A drone's body is an upper and a lower plastic shell, each 1.7 mm thick, that meet at a level seam with a 0.4 mm gap. This piece joins them from inside, in the corner between the right side arm and the right rear arm.

Datum: body centre at seam height; x to the left, y aft, z up.

- The arms leave the centre at 180° and 120° from +x.
- The shells' outer half width round each arm is 52 mm at 160 mm from the centre, 37 at 225 and 28 at 275. The hull's is 169 mm at y = 80 and 153 at y = 140. The full surfaces are supplied.
- It stays with the upper shell when the lower one comes off.
- Two 2.2 x 6.5 mm tapping screws enter square to the lower shell, 234 mm out along each arm, on the flanks that face each other, 4.5 mm below the seam.
- Outdoor use; 100 a year.

Both mating faces are free-form, so I print the strip in PA12 powder; a mould for 100 a year isn't worth making.

The strip reaches 5 mm above the seam, where it is bonded with a 0.1 mm glue gap. It reaches 8 mm below, with 0.25 mm of play, so that the lower shell slides over it. That depth leaves 3.5 mm under the screws' axes.

The inner face is a chain of flats that follows the corner. At the screws it leaves about 5 mm of nylon, which takes the 4.8 mm that each screw has left beyond the shell. The pilot holes are 1.6 mm and go right through, so a screw can't bottom.

The part in build123d (millimetres):

```python
"""Right rear strip."""

import functools
import math
from build123d import *

ARMS = 6
ARM_STEP = 360 / ARMS
WALL = 1.7
BACK = ((-384, 34, 8, 2.8, 0), (-340, 58, 24, 3, 0), (-300, 78, 40, 3.3, 0), (-260, 96, 59, 3.6, 1), (-220, 108, 80, 3.8, 9),
        (-180, 113, 102, 3.6, 25), (-140, 114, 117, 3.4, 42), (-80, 114, 125, 3.3, 56), (0, 114, 124, 3.3, 60), (80, 113, 120, 3.3, 56),
        (140, 110, 117, 3.4, 43), (200, 103, 114, 3.8, 21), (260, 93, 113, 4.6, 4), (350, 72, 110, 5.5, 0))
BELLY_DEPTHS = ((12, 2.8), (42, 3.3), (71, 4.2), (93, 5.2), (104, 6), (106, 6), (107, 6), (107, 6), (107, 6), (107, 6), (104, 6), (84, 5), (58, 4), (22, 3))
BELLY = tuple((y, half, depth, full, flare) for (y, half, _, _, flare), (depth, full) in zip(BACK, BELLY_DEPTHS))
SHOULDER = ((70, 62, 39, 2.3, 0), (160, 52, 36, 2.3, 0), (225, 37, 30, 2.2, 0), (275, 28, 27, 2, 0), (315, 25, 25, 2, 0))
HULL_LEAN, SHOULDER_LEAN, BLEND = 0.15, 0.05, 22  # draft of the flanks; radius between hull and shoulders
BACK_SKIRT, BELLY_SKIRT = 42, 80  # how far from the chine the flare reaches
NOSE_Y, NOSE_RAKE, NOSE_R = -368, 35, 8
TAIL_Y, TAIL_RAKE, TAIL_R = 333, 16, 8
SHOULDER_END, CHINE_GAP = 300, 0.4
LAP_UP, LAP_DOWN, LAP_GLUE, LAP_PLAY = 5, 8, 0.1, 0.25  # strips bonded in the upper shell lap inside the lower one, which is screwed to them
LAP_FLANK = ((246, 25), (186, 38), (156, 52), (151, 102), (134, 162), (146, 206))
SEAM_SCREW_Z, SEAM_SCREW_Y, SEAM_SCREW_R = 4.5, (-340, -284, 305), 234  # below the chine; along the hull; along each shoulder
RAMP_Y, RAMP_ANGLE = -155, 25  # the canopy's seam climbs toward the nose from here
STEP_Y, STEP_DRAFT, STEP_R, STEP_EDGE = 168, 3, 4, 3.5  # the wall behind the canopy leans aft
PLATE_T = 3.5
PLATE_GAP = 45
PLATE_OUT = PLATE_GAP / 2 + PLATE_T
DECK_POST, BELLY_POST = 15, 70
DECK_Z, BELLY_Z = PLATE_OUT + DECK_POST + WALL, PLATE_OUT + BELLY_POST + WALL  # outer faces of deck and belly
SIDE_ARMS = (0, 3)
HIGH = (Align.CENTER, Align.CENTER, Align.MAX)


def row_at(rows, x):
    """The row at x, on a curve that passes through the rows and never overshoots them."""
    k = max(i for i in range(len(rows) - 1) if rows[i][0] <= x + 1e-9)
    step = rows[k + 1][0] - rows[k][0]
    t = (x - rows[k][0]) / step

    def slope(i, c):
        p, q = ((rows[j + 1][c] - rows[j][c]) / (rows[j + 1][0] - rows[j][0]) for j in (max(i - 1, 0), min(i, len(rows) - 2)))
        return 2 * p * q / (p + q) if p * q > 0 else 0

    return [(1 - t) ** 2 * ((1 + 2 * t) * rows[k][c] + t * step * slope(k, c))
            + t * t * ((3 - 2 * t) * rows[k + 1][c] + (t - 1) * step * slope(k + 1, c)) for c in (1, 2, 3, 4)]


def skin_point(rows, x, turn, lean, skirt):
    """A point of the section at x: a full ellipse whose flanks lean in and whose foot flares out to the chine."""
    half, height, full, flare = row_at(rows, x)
    c, s = math.cos(turn), math.sin(turn)
    reach = (abs(c) ** full + abs(s) ** full) ** (-1 / full)
    z = height * reach * s
    return Vector(x, (half - lean * z + flare * math.exp(-z / skirt * (z / skirt + 0.9))) * reach * c, z)


@functools.cache
def lofted(rows, wall, lean, skirt, sections, points, under):
    """A solid along X through the rows, one wall under the skin. It reaches a little below the chine."""
    first, last, wires = rows[0][0], rows[-1][0], []
    at = lambda x, turn: skin_point(rows, min(max(x, first), last), turn, lean, skirt)
    for i in range(sections):
        x, spots = first + (last - first) * i / (sections - 1), []
        for j in range(points + 1):
            turn = (math.pi + 2 * under) * j / points - under
            normal = (at(x, turn + 0.01) - at(x, turn - 0.01)).cross(at(x + 1, turn) - at(x - 1, turn)).normalized()
            spots.append(at(x, turn) - Vector(0, normal.Y, normal.Z) * (wall / (1 - normal.X ** 2)))
        wires.append(Wire([Edge.make_spline(spots, parameters=list(range(points + 1))), Edge.make_line(spots[-1], spots[0])]))
    return Solid.make_loft(wires)


def hull(rows, wall):
    return lofted(rows, wall, HULL_LEAN, BACK_SKIRT if rows is BACK else BELLY_SKIRT, 25, 24, 0.2).rotate(Axis.Z, 90)


def raked(y, z, angle, shift, height):
    """Where a plane through (y, z), leaning aft by angle and shifted aft, passes that height."""
    return y + shift / math.cos(math.radians(angle)) + (height - z) * math.tan(math.radians(angle)), height


def across(points, rounded=0):
    """An outline seen from the side, drawn right across the body; rounded is the radius of its lowest corners."""
    with BuildPart() as prism:
        with BuildSketch(Plane.YZ) as side:
            Polygon(*points, align=None)
            if rounded:
                fillet(side.vertices().group_by(Axis.Y)[0], rounded)
        extrude(amount=2 * SHOULDER_END, both=True)
    return prism.part


def canopy_room(grown, rounded=0):
    """What lies above the canopy's seam: the ramp in front, the deck, and the wall behind."""
    ramp = lambda z: raked(RAMP_Y, DECK_Z, RAMP_ANGLE - 90, -grown, z)
    step = lambda z: raked(STEP_Y, DECK_Z, STEP_DRAFT, grown, z)
    return across([ramp(140), ramp(DECK_Z - grown), step(DECK_Z - grown), step(140)], rounded)


def seams(solid, wanted):
    """The edges whose two faces pass the test."""
    sides = {}
    for face in solid.faces():
        for edge in face.edges():
            sides.setdefault(edge, []).append(face)
    return [edge for edge, pair in sides.items() if len(pair) == 2 and (wanted(*pair) or wanted(*pair[::-1]))]


def curved(face):
    return face.geom_type == GeomType.BSPLINE


def end_wall(face, y, within):
    return face.geom_type == GeomType.PLANE and abs(face.normal_at().Y) > 0.7 and abs(face.center().Y - y) < within


@functools.cache
def skin(rows, wall, foot=CHINE_GAP / 2):
    """Half of the body above its chine, wall under the outside: hull, nose, tail, six blended shoulders, and the deck or the belly's floor."""
    top = 140 if rows is BACK else BELLY_Z - wall
    nose, tail = (lambda z: raked(NOSE_Y, 0, NOSE_RAKE, wall, z)), (lambda z: raked(TAIL_Y, 0, -TAIL_RAKE, -wall, z))
    shoulder = lofted(SHOULDER, wall, SHOULDER_LEAN, BACK_SKIRT, 8, 12, 0.4)
    body = hull(rows, wall).fuse(*[shoulder.rotate(Axis.Z, k * ARM_STEP) for k in range(ARMS)])
    body = (body & across([nose(foot), tail(foot), tail(top), nose(top)])).solid()
    body = body.fillet(BLEND + wall, seams(body, lambda a, b: curved(a) and curved(b))).solid()
    body = body.fillet(NOSE_R - wall, seams(body, lambda a, b: curved(a) and end_wall(b, NOSE_Y, 20))).solid()
    body = body.fillet(TAIL_R - wall, seams(body, lambda a, b: curved(a) and end_wall(b, TAIL_Y, 30))).solid()
    if rows is BACK:
        room = canopy_room(wall, STEP_R + wall)
        body = (body - room).solid()
        body = body.fillet(STEP_EDGE - wall, seams(body, lambda a, b: curved(a) and not curved(b) and room.is_inside(b.center(), 1))).solid()
    return body


def seam_seat(rows, x, side, heading):
    """The skin of the lower shell under a seam screw, on the hull or on a shoulder; z points outward."""
    lean, skirt = (HULL_LEAN, BELLY_SKIRT) if rows is BELLY else (SHOULDER_LEAN, BACK_SKIRT)
    at = lambda x, turn: skin_point(rows, x, turn, lean, skirt)
    turn = math.pi / 2 - side * math.acos(SEAM_SCREW_Z / row_at(rows, x)[1])
    normal = (at(x, turn + 0.01) - at(x, turn - 0.01)).cross(at(x + 1, turn) - at(x - 1, turn))
    return Rot(0, 180, 0) * Rot(0, 0, heading) * Plane(at(x, turn), z_dir=normal).location


SEAM_SCREWS = ([seam_seat(BELLY, y, side, 90) for y in SEAM_SCREW_Y for side in (-1, 1)]
               + [seam_seat(SHOULDER, SEAM_SCREW_R, side, k * ARM_STEP - side * turn) for k in SIDE_ARMS for side in (-1, 1) for turn in (0, ARM_STEP)])


def lap_strip(inner, outer):
    """Fills the chine from inside, behind a face that follows the points inner; outer closes their outline beyond the skin."""
    upper, lower = skin(BACK, WALL + LAP_GLUE, 0), skin(BELLY, WALL + LAP_PLAY, 0).rotate(Axis.Y, 180)
    with BuildPart() as strip:
        for inside, height in ((upper, LAP_UP), (lower, -LAP_DOWN)):
            with BuildPart():
                with BuildSketch():
                    Polygon(*inner, *outer, align=None)
                extrude(amount=height, dir=(0, 0, 1))
                add(inside, mode=Mode.INTERSECT)
        with Locations(*SEAM_SCREWS):
            Cylinder(0.8, 12, align=HIGH, mode=Mode.SUBTRACT)
    return strip.part


@functools.cache
def flank_strip(aft):
    (first, _), (x, y) = LAP_FLANK[0], LAP_FLANK[-1]
    outer = [(x + 16, y - 9), (first, 90)]
    return lap_strip(*[[(u, aft * v) for u, v in points] for points in (LAP_FLANK, outer)])


result = mirror(flank_strip(1), Plane.YZ)
```
